Please design the motor's gear for the vertical axis of a robot arm; 800 a year.

Measure from the motor's flange face. The shaft is 22 mm, with a 6 mm key, a shoulder at 8 mm, its end at 55 mm and an M6 thread in the end. A washer under that screw must clamp your gear against the shoulder. The mating wheel has 84 teeth, module 2, 20° pressure angle. It lies 106 mm from the shaft's axis, and its teeth run from 34 to 54 mm.

The motor gives 11.5 N m continuously and up to 22 N m at peaks, at about 2,600 rpm, reversing all day for two shifts. The gear runs in grease. It is already on the shaft when the motor is fitted, and goes in through a 54 mm hole.

The centre distance fixes the teeth: 2 × 106/2 − 84 = 22. The tip diameter is then 48 mm, which passes the 54 mm hole.

At 22 N m the teeth carry 22/0.022 = 1,000 N. Over the wheel's 20 mm that is roughly 570 MPa of contact pressure, too much for soft steel that reverses all day. The gear is therefore turned and hobbed from 16MnCr5, broached and case-hardened, and its bore is ground afterwards to remove distortion.

The teeth run from 32 to 55.5 mm, so they overlap the wheel by 2 and 1.5 mm and need no careful setting. A 36 mm boss fills the length back to the shoulder. It is slimmer than the tooth roots, so the hob runs out freely, and it leaves 3.9 mm of metal at the keyway's corners. The gear stands 0.5 mm proud of the shaft, so that the washer clamps the gear and not the shaft's end.

The model, in build123d:

```python
"""Pinion."""

import math
from typing import NamedTuple
from build123d import *

LEAD = 0.5  # lead-in chamfer


class Motor(NamedTuple):
    """A bought servo motor. z = 0 is its flange face, the shaft points to +z and the sockets to +x."""

    size: float
    flange: float
    spigot_d: float
    spigot: float
    pcd: float
    screw: int
    shaft_d: float
    shaft: float
    shoulder: float
    key: float
    end_screw: int
    length: float
    brake: float
    encoder: float


MAIN_MOTOR = Motor(130, 12, 110, 6, 145, 8, 22, 55, 8, 6, 6, 225, 30, 70)
X, Y, Z = Vector(1, 0, 0), Vector(0, 1, 0), Vector(0, 0, 1)


def seat(out, x=0, y=0, z=0):
    """The plane of a face that looks along out."""
    return Plane((x, y, z), x_dir=Y if out.X else X, z_dir=out)


def turn(points, angle):
    c, s = math.cos(math.radians(angle)), math.sin(math.radians(angle))
    return [(u * c - v * s, u * s + v * c, *rest) for u, v, *rest in points]


def flip(points):
    """The same outline or pattern, seen from the other side."""
    return [(u, -v, *rest) for u, v, *rest in reversed(points)]


def grown(outline, by):
    return [(u, v, r + by) for u, v, r in outline]


def rect(u0, u1, v0, v1, r=0):
    return [(u1 - r, v0 + r, r), (u1 - r, v1 - r, r), (u0 + r, v1 - r, r), (u0 + r, v0 + r, r)]


def arcs(outline):
    """For each circle of an outline: where its arc starts, its middle, its end and its radius."""
    normals = [math.atan2(b[1] - a[1], b[0] - a[0]) - math.acos((a[2] - b[2]) / math.dist(a[:2], b[:2])) for a, b in zip(outline, outline[1:] + outline[:1])]
    found = []
    for (u, v, r), a, b in zip(outline, normals[-1:] + normals, normals):
        swept = (b - a) % math.tau if r > 0 else -((a - b) % math.tau)
        found.append((*[(u + r * math.cos(t), v + r * math.sin(t)) for t in (a, a + swept / 2, b)], r))
    return found


def sketch(plane, outline):
    with BuildSketch(plane) as drawn:
        if len(outline) == 1:
            with Locations(outline[0][:2]):
                Circle(outline[0][2])
        else:
            corners = arcs(outline)
            with BuildLine():
                for (start, middle, end, r), following in zip(corners, corners[1:] + corners[:1]):
                    if math.dist(start, end) > 1e-6:
                        ThreePointArc(start, middle, end)
                    Line(end, following[0])
            make_face()
    return drawn.sketch


def prism(axis, outline, start, end, draft=0, edge=0, mode=Mode.ADD):
    """Extrudes an outline along X (drawn in y, z), Y (x, z) or Z (x, y). It narrows by draft; edge rounds its far end."""

    def level(at):
        return Plane.XZ.offset(-at) if axis == Y else seat(axis).offset(at)

    with BuildPart() as feature:
        if draft:
            taper = abs(end - start) * math.tan(math.radians(draft))
            loft([sketch(level(start), outline), sketch(level(end), grown(outline, -taper))], ruled=True)
        else:
            extrude(sketch(level(start), outline), end - start, dir=axis)
        if edge:
            fillet(feature.edges().filter_by_position(Axis((0, 0, 0), axis), end - 0.01, end + 0.01), edge)
    add(feature.part, mode=mode)


def turned(profile, plane=Plane.XY, mode=Mode.ADD):
    """Revolves points (r, z) about the plane's normal. A third number is the radius of the arc that leads to the point."""
    with BuildPart() as feature:
        with BuildSketch(Plane.XZ):
            with BuildLine():
                for a, b in zip(profile, profile[1:] + profile[:1]):
                    if len(b) == 3:
                        RadiusArc(a[:2], b[:2], b[2])
                    else:
                        Line(a[:2], b)
            make_face()
        revolve(axis=Axis.Z)
    add(plane.location * feature.part, mode=mode)


def stepped(outside, inside=None):
    """A turned profile from z, diameter, z, diameter, ..., z along its outside and its bore."""

    def side(sizes):
        return [(d / 2, z) for z0, d, z1 in zip(sizes[::2], sizes[1::2], sizes[2::2]) for z in (z0, z1)]

    return side(outside) + side(inside or [outside[0], 0, outside[-1]])[::-1]


def broken(profile, by=LEAD):
    """A turned profile with a chamfer on every outer corner."""
    points = []
    for a, b, c in zip(profile[-1:] + profile, profile, profile[1:] + profile[:1]):
        if (b[0] - a[0]) * (c[1] - b[1]) > (b[1] - a[1]) * (c[0] - b[0]) and b[0]:
            points += [tuple(p + (q - p) * by / math.dist(b, to) for p, q in zip(b, to)) for to in (a, c)]
        else:
            points.append(b)
    return points


GEAR_MODULE = 2
PINION_TEETH = 22
BACKLASH = 0.1
PINION_END = MAIN_MOTOR.shaft + 0.5
PINION_FACE = 23.5
PINION = broken(stepped([MAIN_MOTOR.shoulder, 36, PINION_END - PINION_FACE, GEAR_MODULE * (PINION_TEETH + 2), PINION_END], [MAIN_MOTOR.shoulder, MAIN_MOTOR.shaft_d, PINION_END]))


def gear_outline(teeth):
    """Involute teeth at 20 degrees; the first stands on +x."""
    pitch_r = GEAR_MODULE * teeth / 2
    base_r, tip_r, root_r = pitch_r * math.cos(math.radians(20)), pitch_r + GEAR_MODULE + 0.2, pitch_r - 1.25 * GEAR_MODULE

    def involute(r):
        angle = math.acos(min(base_r / r, 1))
        return math.tan(angle) - angle

    def flank(r):
        return turn([(r, 0)], -math.degrees((math.pi * GEAR_MODULE / 2 - BACKLASH) / 2 / pitch_r + involute(pitch_r) - involute(r)))[0]

    foot_r = max(base_r, root_r + 0.5)
    rising = [flank(r) for r in (root_r, foot_r, (foot_r + tip_r) / 2, tip_r)]
    with BuildSketch() as wheel:
        with BuildLine() as tooth:
            for a, b, c, d in (rising, flip(rising)[::-1]):
                Line(a, b)
                ThreePointArc(b, c, d)
            Line(rising[-1], flip(rising)[0])
            Line(flip(rising)[-1], turn(rising, 360 / teeth)[0])
        make_face([edge.rotate(Axis.Z, 360 * k / teeth) for k in range(teeth) for edge in tooth.edges()])
    return wheel.sketch


def keyway_depth(motor):
    """From the axis to the keyway's floor, DIN 6885."""
    return motor.shaft_d / 2 + motor.key / 2 - 0.2


def keyway(motor, length=60):
    prism(Z, rect(0, keyway_depth(motor), -motor.key / 2, motor.key / 2), 0, length, mode=Mode.SUBTRACT)


with BuildPart() as pinion:
    turned(PINION)
    extrude(gear_outline(PINION_TEETH), 60, both=True, mode=Mode.INTERSECT)
    keyway(MAIN_MOTOR)

result = pinion.part
```
